Please design the bracket that hangs a 2.34 kg fibre box in a 19-inch rack. There is one at each side of the box, so 10,000 a year, indoors.

Measure from the line where the box's side wall meets the front face of the rack post, at mid height. The M6 rack screws are 18.55 mm outboard, at ±15.9 mm in height. The rack's standard face ends 27.3 mm outboard and may be 43.65 mm high. The post itself begins 11 mm outboard, so whatever lies along the box's side, screw heads included, must stay inside that.

The box's wall has two M4 threads, 17.5 mm behind the post's face and at ±11.5 mm in height. The box's centre of mass lies 98 mm behind the post, and the two brackets share the weight.

A plain angle does the job. It is symmetrical about mid height, so one piece turned over serves both sides, and 10,000 a year pay for a progressive die. Material is DC01 steel, powder coated.

Thickness comes from the overhang. Each bracket carries about 11.5 N at 98 mm, which puts 11.5 x 98 / 31.75 = 35.5 N on the lower rack screw, 15 mm from the bend: the box's rear sags, which presses the bracket's top against the post and pulls its lower end away. Over half the height, 21.7 mm, that is about 37 MPa in 2 mm sheet. In 1 mm it would be about 150 MPa, around the yield of soft steel, before anyone leans on the box.

The slots are 12.5 x 6.8 mm, so an M6 screw has about 3 mm of sideways play for racks that are out of square. They leave 3 mm of metal at the outer edge. The leg runs 29 mm back along the box, with 4.5 mm holes for the M4 screws. Free corners are rounded to 2 mm.

CAD program (CadQuery, mm):

```python
"""Ear. Origin: where the box's side wall meets the ear's front face, at mid height, 2 mm ahead of the post's face."""

import cadquery as cq

RACK_W, RACK_HOLES_X, RACK_HOLES_Z = 482.6, 465.1, 31.75
RACK_SLOT = (12.5, 6.8)  # for M6 screws
WIDTH = 428
HEIGHT = 43.4
MID = HEIGHT / 2
SIDE = WIDTH / 2
EAR_T, EAR_R, EAR_LEG, EAR_CORNER = 2, 1.5, 29, 2
EAR_FACE = RACK_W / 2 - SIDE
EAR_SLOT_X = RACK_HOLES_X / 2 - SIDE - 0.5
EAR_SCREW_Y, EAR_SCREW_Z = -19.5, (-11.5, 11.5)
CLEAR = {3: 3.4, 4: 4.5}  # clearance holes

ear = (
    cq.Workplane("XY")
    .polyline([
        (0, 0), (EAR_FACE, 0), (EAR_FACE, -EAR_T),
        (EAR_T, -EAR_T), (EAR_T, -EAR_LEG), (0, -EAR_LEG),
    ])
    .close()
    .extrude(MID, both=True)
)
ear = ear.edges("|Z and <X and >Y").fillet(EAR_R + EAR_T)
ear = ear.edges(cq.selectors.NearestToPointSelector((EAR_T, -EAR_T, 0))).fillet(EAR_R)
ear = ear.edges("(|Y and >X) or (|X and <Y)").fillet(EAR_CORNER)

slots = (
    cq.Workplane("XZ")
    .pushPoints([(EAR_SLOT_X, -RACK_HOLES_Z / 2), (EAR_SLOT_X, RACK_HOLES_Z / 2)])
    .slot2D(*RACK_SLOT)
    .extrude(EAR_T)
)
screw_holes = (
    cq.Workplane("YZ")
    .pushPoints([(EAR_SCREW_Y, z) for z in EAR_SCREW_Z])
    .circle(CLEAR[4] / 2)
    .extrude(EAR_T)
)

result = ear.cut(slots).cut(screw_holes)
```
